- Friction lining that keeps a wire spool from running on when the feeder stops.
- It is glued, centred, to a flat pressure cup 70 across, and rubs on the spool's plastic end face. The spool's bore is 51.
- The spindle is 50 across and may reach to the spool's end face. A 4 mm pin stands 19 from the axis.
- A spring presses with 40 N when new. The cup can follow 2 mm of wear.
- Spools hold 5 kg of wire that must stay clean. No oil or grease.
- Slow turning, for long hours, in dust.
- 48 a year, plus spares.

The lining has to drag evenly, dry, on plastic, and must not shed hard grit onto the wire. Felt does this and does not score the spool.

The ring is 70 mm outside, the full size of the cup. Inside it is 52 mm, which clears the spindle by 1 mm all round and stays off the edge of the spool's 51 mm bore. The pin, which reaches 21 mm from the axis, stands well inside it.

Its area is π/4 × (70² − 52²) = 1,725 mm², so 40 N presses with only 0.023 MPa, and wear is slow.

It is 3 mm thick. The cup follows 2 mm of wear, and the last millimetre still keeps metal off the spool. A thicker ring would outlast the spring's travel to no use.

A plain ring is cut from sheet without any tool, so spares cost little.

The part in CadQuery (millimetres):

```python
"""Spool brake felt."""

import cadquery as cq

BRAKE_FELT_T = 3

result = cq.Workplane("XY").circle(70 / 2).circle(52 / 2).extrude(BRAKE_FELT_T)
```
